- Job: pressure housing of a clutch master cylinder, bore horizontal. Datum: mounting face, x forward along the bore.
- Bulkhead: 38 mm hole; three M8 bolts on a 56 mm circle, one straight below.
- Piston 18.98 mm, stroke 30 mm. At rest its rear is at x = -8, against a 21.8 x 1.2 mm washer and a 22 mm circlip.
- Front cup's lip: x = 52.9 to 82.9. A vent port must open just ahead of a ring at x = 53.2.
- Piston's waist, ending at x = 45.3 at rest, needs fluid feed. The rear cup reaches x = 38.5.
- Front: M30 x 1.5 plug on a 36 x 30 x 2 mm copper ring.
- Top: reservoir on a hollow M16 x 1 bolt, shoulder 18 mm, O-ring 18 x 1.5.
- Side: M10 x 1 pipe nut; pressed seat with 5 mm shank.
- Rear: rubber boot, bead 2.95 mm wide, 23.9 mm inside.
- 40 bar, 1,250 N thrust, DOT 4, -40 to 120 °C, salt.
- 20,000 a year; low tooling cost.

Low tooling cost and modest pressure point to grey iron, sand cast solid and then machined. The mould parts along the bore's axis, so the flange and the outlet boss carry draft.

The bore runs through at 19.05 mm and is honed. A short cone at the front lets the cups in.

The reservoir boss stands at x = 57, so its 15 mm well covers the 0.7 mm vent port at x = 54.2. The feed port slants back at 45 degrees from the well's edge to reach the piston's waist. The well leaves 3.5 mm of iron over the bore; as a clamped plate it sees 0.75 × 4.0 × 7.5² / 3.5² = 14 MPa.

The outlet boss at x = 76 lies over the cup's travel. A 3 mm gallery above the bore links it to the front chamber, so no lip crosses the outlet.

The thrust pulls each flange bolt with 417 N. An ear taken as a strip 17 mm wide and 7.5 mm thick bends at about 35 MPa.

The part in FreeCAD (millimetres):

```python
"""Body."""

import FreeCAD as App
import Part
from FreeCAD import Vector
from math import cos, hypot, radians, sin, tan

DRAFT = 1.2
FLANGE_T, EAR_R, FLANGE_CROWN, FLANGE_EDGE_R, FLANGE_BLEND = 8, 8.5, 2, 1.5, 2.5
BOLT_CIRCLE, BOLT_HOLE = 56, 9  # three M8 bulkhead bolts
BARREL_D, MIDDLE_D, FRONT_D = 29, 37, 41
MIDDLE_X, MIDDLE_R, MIDDLE_BLEND, SHOULDER_X, SHOULDER_FOOT = 45, 9, 2.5, 39.5, 10
FRONT_X, FRONT_RISE, FRONT_R, BODY_END = 70, 2.5, 4, 95.5
RIB_REACH, RIB_W, RIB_H, RIB_TAPER, RIB_R = 16.5, 4, 5, 30, 1.5  # four ribs
INLET_X, INLET_D, INLET_TOP, INLET_BLEND = 57, 25, 25, 3
OUTLET_X, OUTLET_Z, OUTLET_D, OUTLET_FACE, OUTLET_BLEND = 76, 12.5, 23, 25, 4
BORE, BORE_END, ENTRY_RISE, ENTRY_L = 19.05, 85, 0.3, 0.8  # the cups enter heel first over a cone at the front
REGISTER_D, REGISTER_L = 37.5, 1
SPIGOT_D, SPIGOT_END = 27, -14
BOOT_GROOVE_D, BOOT_GROOVE_W = 24.5, 3.15
MOUTH_D, STOP_X, WASHER_PLAY, LEAD_IN = 22, -8, 0.25, 1.5
CLIP_GROOVE_D, CLIP_GROOVE_W = 23, 1.1  # DIN 472 for a 22 bore
PLUG_THREAD = 30
RELIEF_W = 2.5
RELIEF_D = 30.4
GASKET_T = 2
GASKET_SEAT_D = 36.4
GASKET_SINK = 1.4
WELL_THREAD, WELL_PITCH, WELL_FLOOR, WELL_TAP_L, RUN_OUT_D, RUN_OUT_L = 16, 1, 13, 9.7, 16.4, 1.2  # M16 x 1
ORING_SEAT_D = 21.8
ORING_SEAT_L = 1.15
COMP_PORT_D, COMP_PORT_AHEAD = 0.7, 1  # ahead of the spring seat, which the cup's lip can't pass
FEED_PORT_D, FEED_PORT_Z, FEED_PORT_L, FEED_ANGLE = 2.5, 14, 9, 45
PIPE_THREAD, PIPE_PITCH, PIPE_TAP_L, PIPE_HOLE_L = 10, 1, 11.5, 13  # M10 x 1 tube nut for 4.75 pipe
SEAT_BORE, SEAT_BORE_L, SEAT_DRILL = 5, 4.5, 4.8  # reamed for the pipe seat
GALLERY_D, GALLERY_PAST, DRILL_POINT = 3, 2, 118
EDGE = 0.5
PLUG_REACH = 9.8
STROKE, OVERTRAVEL = 30, 0.1
SEAT_T = 3
WASHER_T = 1.2
CLIP_T = 1
CLIP_X = STOP_X - WASHER_T
CLIP_GROOVE_X = CLIP_X - CLIP_T
MOUTH_END = STOP_X + WASHER_PLAY
COLLAR_X = BODY_END - GASKET_SINK + GASKET_T
SPRING_X = COLLAR_X - PLUG_REACH - STROKE - OVERTRAVEL
SEAT_X = SPRING_X - SEAT_T
COMP_PORT_X = SEAT_X + COMP_PORT_AHEAD
WELL_D = WELL_THREAD - WELL_PITCH
EARS = [(BOLT_CIRCLE / 2 * cos(radians(a)), BOLT_CIRCLE / 2 * sin(radians(a))) for a in (30, 150, 270)]
ORIGIN, X, Y, Z = Vector(0, 0, 0), Vector(1, 0, 0), Vector(0, 1, 0), Vector(0, 0, 1)


def section(*corners):
    """A closed outline of corners (u, v) or (u, v, radius)."""
    points = [Vector(c[0], c[1], 0) for c in corners]
    turns = []
    for i, corner in enumerate(corners):
        point = points[i]
        if len(corner) == 2:
            turns.append([point])
            continue
        radius = corner[2]
        back = (points[i - 1] - point).normalize()
        ahead = (points[(i + 1) % len(points)] - point).normalize()
        half = back.getAngle(ahead) / 2
        inward = (back + ahead).normalize()
        reach = radius / tan(half)
        turns.append([point + back * reach, point + inward * (radius / sin(half) - radius), point + ahead * reach])
    edges = []
    for i, turn in enumerate(turns):
        edges.append(Part.LineSegment(turns[i - 1][-1], turn[0]).toShape())
        if len(turn) == 3:
            edges.append(Part.Arc(*turn).toShape())
    return Part.Face(Part.Wire(edges))


def point_length(d):
    return d / 2 / tan(radians(DRILL_POINT / 2))


def drilled(d, depth):
    """The room that a drill leaves along +Z: full size to depth, then its point."""
    outline = section((0, 0), (d / 2, 0), (d / 2, depth), (0, depth + point_length(d)))
    return outline.rotated(ORIGIN, X, 90).revolve(ORIGIN, Z, 360)


def roof(height):
    """All that lies under two faces which fall away by the draft from a ridge in the parting, height along X."""
    fall = BOLT_CIRCLE * tan(radians(DRAFT))
    outline = section((-BODY_END, -BOLT_CIRCLE), (height - fall, -BOLT_CIRCLE), (height, 0, BOLT_CIRCLE), (height - fall, BOLT_CIRCLE), (-BODY_END, BOLT_CIRCLE))
    return outline.translated(Vector(0, 0, -BOLT_CIRCLE)).extrude(Vector(0, 0, 2 * BOLT_CIRCLE))


def flange_outline():
    corners = []
    for a in range(30, 390, 60):
        r = BOLT_CIRCLE / 4 + FLANGE_CROWN if a % 120 == 90 else BOLT_CIRCLE / 2
        corners.append(Vector(0, r * cos(radians(a)), r * sin(radians(a))))
    return Part.Face(Part.makePolygon(corners + corners[:1]).makeOffset2D(EAR_R))


def blend(first, second, radius):
    """Join two solids and fillet the edges where their surfaces meet."""

    def on_both(edge):
        middle = Part.Vertex(edge.valueAt((edge.FirstParameter + edge.LastParameter) / 2))
        return all(middle.distToShape(part)[0] < 0.001 for part in (first, second))

    joined = first.fuse(second)
    return joined.makeFillet(radius, [e for e in joined.Edges if on_both(e)])


def make_casting():
    """The faces of the body that stay as cast."""
    flange = flange_outline().extrude(Vector(FLANGE_T + 1, 0, 0)).common(roof(FLANGE_T))
    rim = [e for e in flange.Edges if e.BoundBox.XMin > 1 and hypot(e.CenterOfMass.y, e.CenterOfMass.z) > BARREL_D / 2]
    flange = flange.makeFillet(FLANGE_EDGE_R, rim)

    # middle and front
    profile = section((SHOULDER_X, 0), (SHOULDER_X, -SHOULDER_FOOT), (MIDDLE_X, -MIDDLE_D / 2, MIDDLE_R), (FRONT_X, -MIDDLE_D / 2, FRONT_R),
                      (FRONT_X + FRONT_RISE, -FRONT_D / 2, FRONT_R), (BODY_END, -FRONT_D / 2), (BODY_END, 0))
    casting = profile.rotated(ORIGIN, X, 90).revolve(ORIGIN, X, 360)

    # barrel with four ribs
    length = MIDDLE_X + 4
    root = RIB_W / 2 + RIB_H * tan(radians(RIB_TAPER))
    rib = section((-RIB_H, -root), (0, -RIB_W / 2, RIB_R), (0, RIB_W / 2, RIB_R), (-RIB_H, root))
    rib = rib.translated(Vector(RIB_REACH, 0, 0)).extrude(Vector(0, 0, length))
    ribs = [rib.rotated(ORIGIN, Z, a) for a in (0, 90, 180, 270)]
    barrel = Part.makeCylinder(BARREL_D / 2, length).multiFuse(ribs).removeSplitter()
    roots = [e for e in barrel.Edges if abs(hypot(e.CenterOfMass.x, e.CenterOfMass.y) - BARREL_D / 2) < 0.01]
    barrel = barrel.makeFillet(RIB_R, roots)
    barrel = barrel.rotated(ORIGIN, Vector(1, 1, 1), 120).translated(Vector(1, 0, 0))  # from Z to X
    casting = blend(casting, barrel, MIDDLE_BLEND)

    # inlet boss
    inlet = Part.makeCylinder(INLET_D / 2, INLET_TOP, Vector(INLET_X, 0, 0))
    casting = blend(casting, inlet, INLET_BLEND)

    # outlet boss
    r = OUTLET_D / 2
    profile = section((0, -r), (r, -r, r - 1), (r, 0), (r - OUTLET_FACE * tan(radians(2 * DRAFT)), OUTLET_FACE), (0, OUTLET_FACE))
    outlet = profile.revolve(ORIGIN, Y, 360).translated(Vector(OUTLET_X, 0, OUTLET_Z))
    casting = blend(casting, outlet, OUTLET_BLEND)

    return blend(casting, flange, FLANGE_BLEND)


body = make_casting()
front = max(body.Faces, key=lambda f: f.CenterOfMass.x)
body = body.makeChamfer(EDGE, front.Edges)

# register and boot spigot
groove = -REGISTER_L - BOOT_GROOVE_W
spigot = section(
    (0, 0), (0, REGISTER_D / 2), (-REGISTER_L, REGISTER_D / 2), (-REGISTER_L, BOOT_GROOVE_D / 2), (groove, BOOT_GROOVE_D / 2), (groove, SPIGOT_D / 2),
    (SPIGOT_END + EDGE, SPIGOT_D / 2), (SPIGOT_END, SPIGOT_D / 2 - EDGE), (SPIGOT_END, 0),
).revolve(ORIGIN, X, 360)
body = body.fuse(spigot)

# mouth, circlip groove, bore, plug thread and gasket recess
seat, groove_end = BODY_END - GASKET_SINK, CLIP_GROOVE_X + CLIP_GROOVE_W
bore = section(
    (SPIGOT_END, 0), (SPIGOT_END, MOUTH_D / 2), (CLIP_GROOVE_X, MOUTH_D / 2), (CLIP_GROOVE_X, CLIP_GROOVE_D / 2), (groove_end, CLIP_GROOVE_D / 2),
    (groove_end, MOUTH_D / 2), (MOUTH_END, MOUTH_D / 2), (MOUTH_END, BORE / 2 + EDGE), (MOUTH_END + LEAD_IN, BORE / 2), (BORE_END - ENTRY_L, BORE / 2),
    (BORE_END, BORE / 2 + ENTRY_RISE), (BORE_END, RELIEF_D / 2), (BORE_END + RELIEF_W, RELIEF_D / 2), (BORE_END + RELIEF_W, PLUG_THREAD / 2),
    (seat, PLUG_THREAD / 2), (seat, GASKET_SEAT_D / 2), (BODY_END, GASKET_SEAT_D / 2), (BODY_END, 0),
).revolve(ORIGIN, X, 360)
body = body.cut(bore)

for y, z in EARS:
    body = body.cut(Part.makeCylinder(BOLT_HOLE / 2, FLANGE_T + 1, Vector(0, y, z), X))

# inlet well
for d, depth in ((ORING_SEAT_D, ORING_SEAT_L), (RUN_OUT_D, ORING_SEAT_L + RUN_OUT_L), (WELL_THREAD, WELL_TAP_L), (WELL_D, INLET_TOP - WELL_FLOOR)):
    body = body.cut(Part.makeCylinder(d / 2, depth, Vector(INLET_X, 0, INLET_TOP - depth)))

body = body.cut(Part.makeCylinder(COMP_PORT_D / 2, WELL_FLOOR, Vector(COMP_PORT_X, 0, 0)))

feed_port = Part.makeCylinder(FEED_PORT_D / 2, 2 * FEED_PORT_L, Vector(0, 0, -FEED_PORT_L))
feed_port = feed_port.rotated(ORIGIN, Y, FEED_ANGLE).translated(Vector(INLET_X - WELL_D / 2, 0, FEED_PORT_Z))
body = body.cut(feed_port)

# outlet
outlet_centre = Vector(OUTLET_X, OUTLET_FACE, OUTLET_Z)
for d, depth in ((PIPE_THREAD, PIPE_TAP_L), (PIPE_THREAD - PIPE_PITCH, PIPE_HOLE_L), (SEAT_BORE, PIPE_HOLE_L + SEAT_BORE_L)):
    body = body.cut(Part.makeCylinder(d / 2, depth, outlet_centre, Vector(0, -1, 0)))
for d, depth in ((SEAT_DRILL, PIPE_HOLE_L + SEAT_BORE_L + EDGE), (GALLERY_D, OUTLET_FACE + GALLERY_PAST)):
    body = body.cut(drilled(d, depth).rotated(ORIGIN, X, 90).translated(outlet_centre))

gallery = drilled(GALLERY_D, BORE_END - OUTLET_X + GALLERY_PAST)
body = body.cut(gallery.rotated(ORIGIN, Y, -90).translated(Vector(BORE_END, 0, OUTLET_Z)))

result = body
Part.show(result)
```
